- Seal the joint between the base's front cover and the foot plate of a clean-room robot. A fan keeps the base under slight suction, and should draw its air through the 1 mm ring gap round the 155 mm column, and down through the hollow arm that the column carries, not in at the floor.
- The foot's top is flat. The cover's lower edge stands 1 mm above it and is 1.5 mm thick. A notch in this edge, 10 mm wide and 2 mm high, 18 mm to one side of the middle of the front, takes a blade that lifts the cover off its seal.
- Measured from the column's axis, the cover's outer face lies 201 mm ahead at the middle, on a bow of 550 mm radius. Its corners have 40 mm radius, centred 135 mm to each side and 142.8 mm ahead. Its sides run straight back, 175 mm from the middle.
- The frame's side plates begin 8 mm ahead of the axis. The seal ends in front of them.
- The cover comes off for service, and the seal must then stay on the foot.
- The outside is wiped with isopropanol.
- 200 a year.

Left open, this joint would leak more than the column's gap admits: about 670 mm of edge x 1 mm is 670 mm², against π x 156 x 1 = 490 mm² round the column. So the strip follows the cover's whole front and both sides in one U-shaped piece, without joints at the corners.

I use closed-cell urethane foam, which does not soak up the wiping fluid. It is self-adhesive on the foot's side, so the cover lifts away and leaves it in place. At 1.5 mm thick it is squeezed by a third in the 1 mm gap. It does not fill the blade's notch, whose top is 3 mm above the foot: 10 x 1.5 mm = 15 mm² stays open there, 3% of the column's gap.

The strip is 6 mm wide, four times the cover's edge, which gives the adhesive a good hold. Only 0.5 mm of it shows outside the cover, where the cloth passes; the rest lies under the edge and inside. Its ends stop 1 mm short of the side plates.

The outline is flat, so it is laser-cut from sheet, and 200 a year need no cutting die.

The model, in build123d:

```python
"""Skirt gasket. It shuts the gap under the front cover, so that the fan draws its air from the arm and the column's gap."""

import math
from build123d import *

SHELL_W = 350
SHELL_FRONT = -201
SHELL_BOW, SHELL_CORNER, SHELL_FLAT = 550, 40, 3
CHEEK_FRONT = -8
GASKET_T = 1.5
SKIRT_GASKET_W = 6


def polar(r, angle, x=0, y=0):
    return x + r * math.cos(math.radians(angle)), y + r * math.sin(math.radians(angle))


BOW_ANGLE = math.degrees(math.asin((SHELL_W / 2 - SHELL_CORNER) / math.hypot(SHELL_BOW - SHELL_CORNER, SHELL_FLAT))
                         - math.atan2(SHELL_FLAT, SHELL_BOW - SHELL_CORNER))
CORNER_CENTRE = polar(SHELL_FLAT, BOW_ANGLE, *polar(SHELL_BOW - SHELL_CORNER, BOW_ANGLE - 90, 0, SHELL_FRONT + SHELL_BOW))


def shell_plan(inset, back):
    """The shell's outline so far in: a bowed front, a short flat, round corners and straight sides."""
    bow, corner, half = SHELL_BOW - inset, SHELL_CORNER - inset, SHELL_W / 2 - inset
    bow_end, corner_start = polar(bow, BOW_ANGLE - 90, 0, SHELL_FRONT + SHELL_BOW), polar(corner, BOW_ANGLE - 90, *CORNER_CENTRE)
    with BuildSketch() as plan:
        with BuildLine():
            Line(bow_end, corner_start)
            RadiusArc(corner_start, (half, CORNER_CENTRE[1]), -corner)
            Line((half, CORNER_CENTRE[1]), (half, back))
            mirror(about=Plane.YZ)
            ThreePointArc((-bow_end[0], bow_end[1]), (0, SHELL_FRONT + inset), bow_end)
            Line((-half, back), (half, back))
        make_face()
    return plan.sketch


with BuildPart() as gasket:
    with BuildSketch():
        add(shell_plan(-0.5, CHEEK_FRONT - 1))
        add(shell_plan(SKIRT_GASKET_W - 0.5, CHEEK_FRONT), mode=Mode.SUBTRACT)
    extrude(amount=GASKET_T)

result = gasket.part
```
